- Two welded aluminium frames are bolted together at eight points, four on each side. Welding leaves the gaps between them uneven, and tightening the bolts on an open gap would bend the frames.
- This part fills the gap at one bolt.
- Datum: the bolt's axis. On one side is a round boss, 44 mm across, with an M10 thread; on the other a flat plate with an 11 mm hole.
- The gap is 1.5 mm by design and differs from point to point.
- Load: up to 20 kN of clamping from the bolt.
- Wet sand, outdoors, against bare aluminium.
- 40 a year, fitted during assembly.

Machining both frames flat after welding would need a large mill for five rovers a year. A washer picked to suit each gap does the same for almost nothing.

- The nominal washer is 1.52 mm thick, a stock gauge. The fitter measures the gap and takes the gauge that fills it, so the same outline is cut from several sheets.
- At 44 mm across it covers the whole boss. The bolt's head is 16 mm across and presses through 8 mm of plate, so at about 30° the load spreads to only some 25 mm: 20,000 / (π/4 × (25² − 11²)) = 51 MPa. That is about a third of the 160 MPa that 5052-H32 bears before it yields.
- The 11 mm hole matches the plate's and clears the M10 bolt.
- It is 5052 aluminium, like its neighbours in kind, so wet sand sets up no strong corrosion cell.

It is laser-cut, then tumbled, because a burr would hold the faces apart.

CAD program (build123d, mm):

```python
"""Kit shim. Its gauge is picked to fill the gap between the two weldments."""

from build123d import *

THIN = 1.52
INSERT_D = 44


def boss(d, z0, z1, at=((0, 0),), mode=Mode.ADD):
    with Locations(*[(x, y, (z0 + z1) / 2) for x, y in at]):
        Cylinder(d / 2, abs(z1 - z0), mode=mode)


def bore(d, z0, z1, at=((0, 0),)):
    boss(d, z0, z1, at, Mode.SUBTRACT)


inside = 11
outside = INSERT_D
long = THIN
edge = 0

with BuildPart() as part:
    boss(outside, 0, long)
    if inside:
        bore(inside, 0, long)
    if edge:
        chamfer(part.edges().filter_by(GeomType.CIRCLE), edge)

result = part.part
```
